Two radio antennas on a robot's deck need a common metal ground plane under them.

- There is a clear circle of 99 mm radius on the flat deck. Its centre is the datum, with x to the right and y forward.
- The antennas stand at (-56, 30) and (36, 42) mm. Each has a sealed base, 26 mm across, and an M10 stud, 24 mm long.
- The studs also pass the 2 mm deck and take nuts 5 mm high; nothing else is to hold the plate.
- The plate should fill as much of the circle as practical.
- It must weigh less than 0.8 kg.
- Rain must not reach the two deck holes from below the plate.
- Quantity: 100 a year.

A disc 190 mm across nearly fills the clear circle and leaves 4 mm around it. I make it 14 mm high; with deck and nut that takes 21 of the stud's 24 mm.

Solid, it would weigh 1.0 kg in 6061-T6. Both studs lie in the forward part, so the rest can be hollow: a pocket of 80 mm radius, 10 mm deep, is milled from below and ends 10 mm ahead of the centre. It removes about 0.3 kg, which leaves 0.7 kg, and the top stays 4 mm thick and unbroken.

The metal round the studs stays solid to take their clamping. Each has a 10.5 mm hole with a seat below, 22 mm across and 1.5 mm deep, where an 18 × 2 O-ring is squeezed by 25% against the deck. The outline is turned from a plate blank.

The part in build123d (millimetres):

```python
"""Round plate."""

from functools import cache
from build123d import *

SEAL_R = 11
SEAL_H = 1.5
ROUND_AT, ROUND_H = (150, -470), 14
ROUND_PLATE = [(0, 0), (93, 0), (95, 2), (95, 8), (83, ROUND_H), (0, ROUND_H)]
ROUND_POCKET_R, ROUND_POCKET_Y, ROUND_POCKET_H = 80, 10, 10  # hollow underneath, behind its studs
STUB_AT, WHIP_AT, STUB_HOLE = [(52, -390), (94, -440)], (186, -428), 10.5
Z = Vector(0, 0, 1)
CUT = Mode.SUBTRACT


def rods(d, starts, way, length, mode=Mode.ADD):
    with Locations(*[Plane(start, z_dir=way) for start in starts]):
        Cylinder(d / 2, length, align=(Align.CENTER, Align.CENTER, Align.MIN), mode=mode)


def holes(d, starts, way, depth):
    rods(d, starts, way, depth, CUT)


def on_z(points, z):
    return [(x, y, z) for x, y in points]


def turned(profile, radius=0, mode=Mode.ADD):
    """A body of revolution about z from (radius, z) points."""
    with BuildSketch() as outline:
        Polygon(*profile, align=None)
        if radius:
            fillet([v for v in outline.vertices() if v.X > 0], radius)
    revolve(Plane.XZ * outline.sketch, Axis.Z, mode=mode)


def shifted(points, by):
    return [(x + by[0], y + by[1]) for x, y in points]


ROUND_HOLES = shifted([STUB_AT[1], WHIP_AT], (-ROUND_AT[0], -ROUND_AT[1]))


@cache
def round_pocket():
    with BuildSketch() as outline:
        Circle(ROUND_POCKET_R)
        with Locations((0, ROUND_POCKET_Y)):
            Rectangle(2 * ROUND_POCKET_R, ROUND_POCKET_R, align=(Align.CENTER, Align.MIN), mode=CUT)
    return outline.sketch


@cache
def make_round_plate():
    """Ground plane under a stub antenna and the whip, whose studs hold it."""
    outline = round_pocket()
    with BuildSketch() as pocket:
        add(outline)
        fillet(pocket.vertices().group_by(Axis.Y)[-1], 8)
    with BuildPart() as plate:
        turned(ROUND_PLATE)
        extrude(pocket.sketch, ROUND_POCKET_H, dir=Z, mode=CUT)
        holes(STUB_HOLE, on_z(ROUND_HOLES, 0), Z, ROUND_H)
        holes(2 * SEAL_R, on_z(ROUND_HOLES, 0), Z, SEAL_H)
    return plate.part


result = make_round_plate()
```
